A 17 mm cable bundle leaves a robot's turning frame and enters its swinging lower arm. Just before that it needs a fixed point, so that all bending happens beyond it.

- The bundle must pass 114 mm above the frame's floor, climbing forward at 45°.
- A bought clamp holds it: 59 mm long across the bundle, 30 mm wide and 42 mm deep, the corners of its 59 × 30 mm outline rounded to 6 mm, the bundle in the middle of its depth. Two M6 screws enter its back, 40 mm apart, on a line square to the bundle.
- The floor has two M6 threads, 40 mm apart along the robot. They lie 51 mm to the side of the bundle's centre, and the clamp's centre is midway between them lengthwise.

The arm swings through 125° many times an hour, and the cables may tug with 100 N. Yearly number: 800.

The fixed point stands high above its screws, so stiffness decides. An angle of 4 mm S355, laser-cut and folded once, gives a 144 mm upright on a 44 mm foot.

A sideways tug of 100 N at 114 mm bends the upright by about 0.7 mm. Toward the foot's side it also lifts the foot between the fold and the screws, which adds about 0.5 mm, so the bundle gives way by up to 1.2 mm. At the fold it makes 100 × 114 / 171 mm³ = 67 MPa, and across the foot's holes, where 51 mm of width are left, 84 MPa. That is low enough for a load that repeats with every swing.

The clamp's two holes lie on a line at 45°, so the bundle leaves in the direction the arm wants while the bracket itself stands square. Turned like this, the clamp takes up nearly the full 64 mm of width and reaches almost to the top edge.

The foot's holes are 30 mm out from the upright, which puts the bundle 51 mm from the screws. The bracket is tumbled and powder-coated.

CAD program (build123d, mm):

```python
"""Shoulder bracket."""

from collections import namedtuple
from math import acos, asin, atan2, cos, hypot, radians, sin
from build123d import *

CLEAR = {3: 3.4, 4: 4.5, 5: 5.5, 6: 6.6, 8: 9, 10: 11, 12: 13.5, 16: 17.5}


def polar(r, angle, z=0, centre=(0, 0)):
    return (centre[0] + r * cos(radians(angle)), centre[1] + r * sin(radians(angle)), z)


CLAMP_SCREWS = 40
BRACKET_T = 4
Angle = namedtuple("Angle", "width foot height screws clamp lean")
SHOULDER_BRACKET = Angle(64, 44, 144, [(-20, 30), (20, 30)], 114, 45)


def belt(circles, z=0):
    """The outline that runs anticlockwise round circles (x, y, r); a negative r is a hollow, 0 a sharp corner."""
    spans = []
    for (x0, y0, r0), (x1, y1, r1) in zip(circles, [*circles[1:], circles[0]]):
        way = atan2(y1 - y0, x1 - x0) + asin((r0 - r1) / hypot(x1 - x0, y1 - y0))
        out = Vector(sin(way), -cos(way))
        spans.append((Vector(x0, y0, z) + out * r0, Vector(x1, y1, z) + out * r1))
    edges = []
    for (a, b), (c, _) in zip(spans, [*spans[1:], spans[0]]):
        edges.append(Edge.make_line(a, b))
        if (c - b).length > 1e-6:
            edges.append(Edge.make_tangent_arc(b, b - a, c))
    return Wire(edges)


def rounded(corners):
    """The circles of a polygon whose corners are (x, y) or (x, y, radius)."""
    circles = []
    for k, corner in enumerate(corners):
        a, b, c = (Vector(*corners[i % len(corners)][:2]) for i in (k - 1, k, k + 1))
        r = corner[2] if len(corner) > 2 else 0
        u, v = (a - b).normalized(), (c - b).normalized()
        centre = b + (u + v).normalized() * (r / sin(acos(u.dot(v)) / 2)) if r else b
        circles.append((centre.X, centre.Y, r if v.cross(u).Z > 0 else -r))
    return circles


def bent_section(path, t):
    """Section of a sheet t thick, bent square at radius t; the metal lies to the left of the path."""
    points = [Vector(*p) for p in path]
    ways = [(b - a).normalized() for a, b in zip(points, points[1:])]
    lefts = [Vector(-w.Y, w.X) * t for w in ways]
    turns = [0, *(1 if a.cross(b).Z > 0 else -1 for a, b in zip(ways, ways[1:])), 0]
    others = [p + shift for p, shift in zip(points, [lefts[0], *(a + b for a, b in zip(lefts, lefts[1:])), lefts[-1]])]
    radius = {0: 0, 1: 2 * t, -1: t}
    near = [(p.X, p.Y, radius[turn]) for p, turn in zip(points, turns)]
    far = [(p.X, p.Y, radius[-turn]) for p, turn in zip(others, turns)]
    return Face(belt(rounded(near + far[::-1])))


def clamp_holes(angle):
    """The two holes in an angle's upright: (along its width, height)."""
    return [polar(s * CLAMP_SCREWS / 2, -angle.lean, 0, (0, angle.clamp))[:2] for s in (-1, 1)]


angle = SHOULDER_BRACKET

with BuildPart() as bracket:
    extrude(Plane.YZ * bent_section([(0, angle.height), (0, 0), (angle.foot, 0)], BRACKET_T), angle.width / 2, both=True)
    for point in angle.screws:
        with Locations(point):
            Hole(CLEAR[6] / 2)
    with Locations(Plane.XZ), Locations(*clamp_holes(angle)):
        Hole(CLEAR[6] / 2)

result = bracket.part
```
